- Lies between eight power transistors and their shared, earthed heat sink. It must pass heat and block up to 58 V.
- The transistors are TO-220: 10 mm wide, reaching 2.8 mm above and 13 mm below the centre of the 3.8 mm hole in the tab.
- They stand in a row at 15 mm pitch, each clamped by an M3 screw in an insulating bush.
- The sink face is flat. The circuit board begins 18 mm below the screw line.
- The hottest transistor sheds about 12 W; the pad may add 25 K at most.
- Fitted by hand, dry; 1,500 a year.

One strip for all eight transistors is placed once and can't be forgotten under one of them. It is die-cut from 0.5 mm ceramic-filled silicone on glass cloth, which insulates, and yields enough to fill small unevenness without paste.

At 2 W/mK, under a 10 × 15.8 mm back, the resistance is 0.0005/(2 × 0.000158) = 1.6 K/W. The hottest device then sits 19 K above the sink.

The strip measures 120 × 20 mm. It extends at least 2 mm past the transistors on every side, so a slightly crooked one still lies on insulation. The holes are 5 mm above the strip's middle, because the bodies hang mostly below their screws. At 3.4 mm they pass M3 but stay smaller than the tab's hole, so the pad covers the tab's inner edge.

The model, in FreeCAD:

```python
"""Thermal pad."""

import FreeCAD as App
import Part
from FreeCAD import Vector

SHEET = 1.5
M3_CLEAR = 3.4
FILM = 0.5
DEVICE_X = [183 + 15 * i for i in range(8)]
PAD, PAD_DROP = (120, 20, 1), 5
PAD_HOLES = [(x - (DEVICE_X[0] + DEVICE_X[-1]) / 2, PAD_DROP) for x in DEVICE_X]


def level(points, z=0):
    return [Vector(x, y, z) for x, y in points]


def holes(shape, places, d, depth=SHEET):
    return shape.cut([Part.makeCylinder(d / 2, depth, p - Vector(0, 0, depth)) for p in places])


def film(width, height, radius, thickness):
    sheet = Part.makeBox(width, height, thickness, Vector(-width / 2, -height / 2, 0))
    corners = [e for e in sheet.Edges if e.BoundBox.ZLength > thickness / 2]
    return sheet.makeFillet(radius, corners)


pad = film(*PAD, FILM)
pad = holes(pad, level(PAD_HOLES, FILM), M3_CLEAR)

result = pad
Part.show(result)
```
